A sprung wire ring sits in the neck groove of a glass jar, and its two ends stick out side by side. Design the part that ties these ends together, so that the ring stays tight on the glass.

The two ends are parallel round wires, 2.5 mm thick and 23.5 mm apart between centres. They pull apart with about 20 N all the time, and with several times that on the largest necks. Further out, each wire turns inward to carry a hinge eye. Between the glass and those eyes about 4 mm of wire is free. The part goes on over the inturned tips while the ends are squeezed together, and must stay captive afterwards without any fastening.

It gets wet in the dishwasher, and fingers touch it. 200,000 a year.

A closed link round both wires does this with nothing to fasten. I bend it as an oblong from 1.6 mm cold-drawn 304 stainless wire, thin enough for the 4 mm between glass and eyes.

The round ends fit the 2.5 mm wires, and their centres are 23.4 mm apart, 0.1 mm less than the wires', so the link is always in tension.

The wire's own ends meet in the middle of one long side and need no weld. Their gap is 0.8 mm, too narrow for a 2.5 mm wire to escape. That side carries nothing, so the other takes the whole pull, 2.05 mm off its line: 20 × 2.05 / 0.40 = about 100 MPa. With a yield of 1,100 MPa, the wire takes about ten times that pull, which covers the largest necks. Both ends are chamfered by 0.3 mm for the fingers.

The model, in CadQuery:

```python
"""Keeper."""

import cadquery as cq

WIRE, KEEPER_WIRE, END_CHAMFER = 2.5, 1.6, 0.3
BEND_R = 2.75
HINGE_Y = 9
KEEPER_GAP = 0.8
KEEPER_GRIP = 0.05
HOOK_Y = HINGE_Y + BEND_R


def keeper_line():
    r, y = (WIRE + KEEPER_WIRE) / 2, HOOK_Y - KEEPER_GRIP
    return (
        cq.Workplane("YZ")
        .moveTo(-KEEPER_GAP / 2, r)
        .lineTo(-y, r)
        .threePointArc((-y - r, 0), (-y, -r))
        .lineTo(y, -r)
        .threePointArc((y + r, 0), (y, r))
        .lineTo(KEEPER_GAP / 2, r)
    )


line = keeper_line()
d = KEEPER_WIRE

result = (
    cq.Workplane("XZ", origin=(0, -KEEPER_GAP / 2, (WIRE + KEEPER_WIRE) / 2))
    .circle(d / 2)
    .sweep(line)
    .faces("%PLANE")
    .edges()
    .chamfer(END_CHAMFER)
)
```
